A toy's microphone sits in the same small head as its speaker and gets handled all the time. We need something between capsule and housing that keeps rattle and inside noise away from it and holds it without screws or glue.

Take the pocket's floor as datum. The pocket is round, 7.3 mm across at the floor, slightly wider toward its open end and 5.8 mm deep. Its floor has a 5.8 mm sound hole in the middle, which opens into the head about 7 mm behind the sound window in the head's shell. The capsule is 6 mm across and 2.2 long. It listens toward the floor and has two leads soldered to its back. It should stand off the floor and go in by hand from the open end. Indoor use; one per toy, 200,000 a year.

Silicone is soft enough to damp rattle and stays so, and a press fit on both sides does away with glue. The sleeve is 7.6 mm across in a 7.3 mm pocket, and its bore is 5.8 mm for the 6 mm capsule. Both fits also seal, so sound from inside the head can't reach the capsule's front round its edge. A plain sleeve would still let the speaker's noise in through the floor's hole, which opens into the head about 7 mm short of the shell's sound window. So the sleeve runs on through this hole as a snout that ends on the shell.

The nose board's lower edge lies only 1.7 mm above the hole's axis, so the snout is 3 mm across and passes under the board with 0.2 mm to spare. Its bore is 1.8 mm, which is ample for speech. Being round, it fits whichever way the sleeve is turned, but it can't seal on the shell's sloping inside, nor cover a window that runs from 1 mm above the axis to 6 mm below it. The shell's designer is therefore asked to replace the window with a round 1.8 mm hole on the axis, in a flat seat 7 mm in front of the pocket's floor. The seat should be 4 mm wide and reach from 1.7 mm above the axis to 2 mm below it. The snout is 7.5 mm long, so the seat squeezes it by 0.5 mm and it stays shut when the parts vary a little. Without that seat it can't seal.

A lip 0.7 mm thick lies between capsule and floor, so that hard plastic touches the capsule nowhere. Its opening is 4.8 mm at the capsule, which leaves the capsule a ledge 0.6 mm wide and most of its face free, and narrows from there to the snout's bore. Without the snout, the sleeve is 2.9 mm long, which is level with the capsule's back until it is squeezed. Silicone keeps its volume, so as the wall thins from 0.9 to 0.65 mm in the pocket, it grows about 0.8 mm past the back. It does so only round the rim, which leaves the solder joints clear.

The outer edge at the lip is chamfered by 0.3 mm to enter the pocket, and the bore has a lead-in for the capsule. It is moulded in a simple two-part tool that parts at the open end, with a core that runs on as a pin through the snout.

CAD program (build123d, mm):

```python
"""Microphone sleeve."""

from build123d import *

LEAD_IN = 0.3
MIC_D = 6
MIC_H = 2.2
SLEEVE_D = 7.6
SLEEVE_LIP = 0.7
MIC_PORT_D = 4.8
SNOUT_D = 3
SNOUT_BORE = 1.8
SNOUT_L = 7.5  # its seat on the shell is 7 from the pocket's floor
SNOUT_ROOT = 1.2
Z = Vector(0, 0, 1)
LOW = (Align.CENTER, Align.CENTER, Align.MIN)
HIGH = (Align.CENTER, Align.CENTER, Align.MAX)


def mouth(at, way, d, lead=LEAD_IN):
    """The lead-in of a hole of d that runs along way."""
    return Solid.make_cone(d / 2 + lead + 0.1, d / 2 - 0.1, lead + 0.2, Plane(Vector(at) - way * 0.1, z_dir=way))


with BuildPart() as sleeve:
    Cylinder(SLEEVE_D / 2, MIC_H + SLEEVE_LIP, align=LOW)
    chamfer(sleeve.edges().sort_by(Axis.Z)[0], LEAD_IN)
    # the snout, which runs through the floor's hole and under the nose board to the shell
    Cone(SNOUT_D / 2, SNOUT_D / 2 + SNOUT_ROOT, SNOUT_ROOT, align=HIGH)
    with Locations((0, 0, -SNOUT_ROOT)):
        Cylinder(SNOUT_D / 2, SNOUT_L - SNOUT_ROOT, align=HIGH)
    with Locations((0, 0, SLEEVE_LIP)):
        Cylinder(MIC_D / 2 - 0.1, MIC_H, align=LOW, mode=Mode.SUBTRACT)
    # the lip's opening narrows to the snout's bore
    Hole(SNOUT_BORE / 2)
    add(mouth((0, 0, SLEEVE_LIP), -Z, SNOUT_BORE, (MIC_PORT_D - SNOUT_BORE) / 2), mode=Mode.SUBTRACT)
    add(mouth((0, 0, MIC_H + SLEEVE_LIP), -Z, MIC_D - 0.2), mode=Mode.SUBTRACT)

result = sleeve.part
```
